480 a year, two per holder: a coolant nozzle for a driven tool holder on a lathe. It clamps a ball that carries the user's 4 mm pipe. Slackened, it must let the ball tilt 8 degrees each way; tightened with a spanner, it must lock the ball and seal it against water-based coolant at 20 bar.

All depths are from the holder's flat front face. The socket is tapped M12 x 1 for 8 mm and ends at 9.5 mm in a 90 degree cone, 6.5 mm wide at its mouth, with the 4 mm coolant hole behind. The ball is 8 mm across, with flats 6.6 mm apart, and rests in that cone with its centre 7.1 mm deep. The pipe leaves it toward the front.

The second nozzle's axis is 20 mm away, and either must turn without disturbing the other.

Tightening the nozzle has to squeeze the ball, so nothing else may stop it first. The hexagon stands 0.5 mm off the holder's face, and the threaded end stays 2.5 mm short of the socket's floor. A 90 degree cone inside the nozzle presses on the ball opposite the cone in the holder.

The passage widens forward to follow the tilted pipe: 5.4 mm at the throat, 6.8 mm beyond it and 10 mm in the spout. At the mouth, 20.1 mm from the ball's centre, a pipe at 8 degrees needs 2 × (20.1 × tan 8° + 2 / cos 8°) = 9.7 mm. A straight 5.4 mm hole would stop it long before that.

The hexagon is 14 mm across flats and 16.2 mm over the corners, so neighbours clear each other by 3.8 mm.

Brass C360 cuts freely on the lathe and does not rust. The nozzle is turned from bar and nickel-plated.

CAD program (FreeCAD, mm):

```python
"""Nozzle."""

from math import cos, radians, sin, sqrt
import FreeCAD as App
import Part
from FreeCAD import Vector

NOZZLE_D, NOZZLE_BORE, NOZZLE_L, NOZZLE_AF, NOZZLE_HEX = 13, 10, 13, 14, (0.5, 4.3)  # the hexagon stands off the face, so that the ball is clamped
NOZZLE_THREAD, NOZZLE_TIP, SOCKET_DEPTH, SEAT_D = 12, -7, 9.5, 6.5  # M12 x 1
BALL_D = 8
THROAT_D = 5.4
FLARE_D = 6.8
BALL_DEPTH = SOCKET_DEPTH + SEAT_D / 2 - BALL_D / sqrt(2)
NOZZLE_APEX = BALL_D / sqrt(2) - BALL_DEPTH
NOZZLE_SEAT = [(BALL_D + 0.2, NOZZLE_TIP), (BALL_D + 0.2, NOZZLE_APEX - BALL_D / 2 - 0.1), (THROAT_D, NOZZLE_APEX - THROAT_D / 2)]
NOZZLE_MOUTH = [(NOZZLE_BORE, NOZZLE_L, 0.3), (NOZZLE_BORE, 2.5), (FLARE_D, 1.5), (FLARE_D, -2.3), (THROAT_D, -2.7)]
NOZZLE_FRONT = [(NOZZLE_D, NOZZLE_L, 0.3), (NOZZLE_D, NOZZLE_HEX[1]), (NOZZLE_AF, NOZZLE_HEX[1]), (NOZZLE_AF + 2.4, NOZZLE_HEX[1] - 0.7)]
NOZZLE_RELIEF = [(NOZZLE_THREAD, NOZZLE_HEX[0] - 1.5), (10.6, NOZZLE_HEX[0] - 1.5), (10.6, NOZZLE_HEX[0])]
NOZZLE_BACK = [(NOZZLE_THREAD, NOZZLE_TIP, 0.6), *NOZZLE_RELIEF, (NOZZLE_AF + 2.4, NOZZLE_HEX[0])]


def chamfered(corners):
    """The points of a turned section, given as (diameter, z), with its chamfers worked in."""
    points = [Vector(c[0] / 2, 0, c[1]) for c in corners]
    result = []
    for k, (corner, p) in enumerate(zip(corners, points)):
        ends = (points[k - 1], points[(k + 1) % len(points)])
        result += [p + (q - p).normalize() * corner[2] for q in ends] if len(corner) > 2 else [p]
    return result


def turned(*corners):
    """Revolves a section about z."""
    points = chamfered(corners)
    section = Part.Face(Part.makePolygon(points + points[:1]))
    return section.revolve(Vector(0, 0, 0), Vector(0, 0, 1), 360)


nozzle = turned(*NOZZLE_FRONT, *NOZZLE_BACK[::-1], *NOZZLE_SEAT, *NOZZLE_MOUTH[::-1])
nozzle = nozzle.rotated(Vector(0, 0, 0), Vector(0, 0, 1), 30)  # the seam lies at the middle of a flat, not on a corner

corner_r = NOZZLE_AF / sqrt(3)
corners = [Vector(corner_r * cos(radians(a)), corner_r * sin(radians(a)), -NOZZLE_L) for a in range(0, 360, 60)]
hexagon = Part.Face(Part.makePolygon(corners + corners[:1])).extrude(Vector(0, 0, 3 * NOZZLE_L))

result = nozzle.common(hexagon)
Part.show(result)
```
